A mower's cutting deck is raised by levers that swing on the frame, and at each front corner one pin carries two of them. Measured outward from the inner lever's inner face, that lever fills 0 to 8 mm, a fixed frame bush 11 to 53 mm, and the outer lever 56 to 64 mm. Loose washers on the pin, 2.5 mm a side as drawn and picked from 0 to 5 mm, fill the gaps between levers and bush but for 0.5 mm of play in each. The bush is bored 14 mm and the levers 14.2 mm. The levers swing through 48.5 degrees at about 7 degrees a second, greased, in dust and wet grass. They load the pin with up to 1.7 kN, which may all come through one of them. The pin goes in from the inner side, and a mechanic must be able to draw it on site without special tools. We fit 1,600 of them a year.

The worst case is the whole 1.7 kN on one lever, with all 6 mm of washers and play between it and the bush, so that its middle stands 10 mm from the bush's end. That bends the pin with 17 N m. At 13.9 mm diameter the section is 264 mm³, so the stress is 64 MPa, which C45 bears easily without hardening. The diameter leaves 0.1 mm in the bush for grease.

I turn it from bar with a 22 mm head, 4 mm thick, which stops it on the inner side. From under the head the shank is 74 mm long: 65 mm covers levers, bush, the washers between them and play, and the rest takes a 2.5 mm washer and a spring clip. The clip's 3 mm cross hole lies 69 mm from the head, just beyond the washer, so the pin is freed by pulling one clip. A 1 mm chamfer leads it through the bores. Zinc plating keeps it from rusting fast.

The part in OpenSCAD (millimetres):

```openscad
// Front pivot pin. z = 0 is under the head, 0.5 mm inward of the inner lever's inner face, and z runs outward.

$fn = 96;

LEVER_T = 8;
RAIL_W = 36;
PIN_D = 14;
BUSH_OUT = 3;
PLAY = 0.5;
PIVOT_SHIM = 2.5;  // washers, picked from 0 to 5, take up what the weldments differ in width

BUSH_L = RAIL_W + 2 * BUSH_OUT;
PIN_FIT = PIN_D - 0.1;
PIN_HEAD = 22;
PIN_HEAD_T = 4;
WASHER_T = 2.5;
CLIP_HOLE = 3;
PIN_TAIL = WASHER_T + CLIP_HOLE / 2 + 5;
grip = BUSH_L + 2 * (LEVER_T + PIVOT_SHIM) + 4 * PLAY;

r = PIN_FIT / 2;
length = grip + PIN_TAIL;

module pin() {
    difference() {
        rotate_extrude()
            polygon([
                [0, -PIN_HEAD_T],
                [PIN_HEAD / 2 - 0.6, -PIN_HEAD_T],
                [PIN_HEAD / 2, 0.6 - PIN_HEAD_T],
                [PIN_HEAD / 2, 0],
                [r, 0],
                [r, length - 1],
                [r - 1, length],
                [0, length]
            ]);
        translate([0, 0, length - 5])
            rotate([90, 0, 0])
                cylinder(d = CLIP_HOLE, h = 2 * PIN_D, center = true);
    }
}

pin();
```
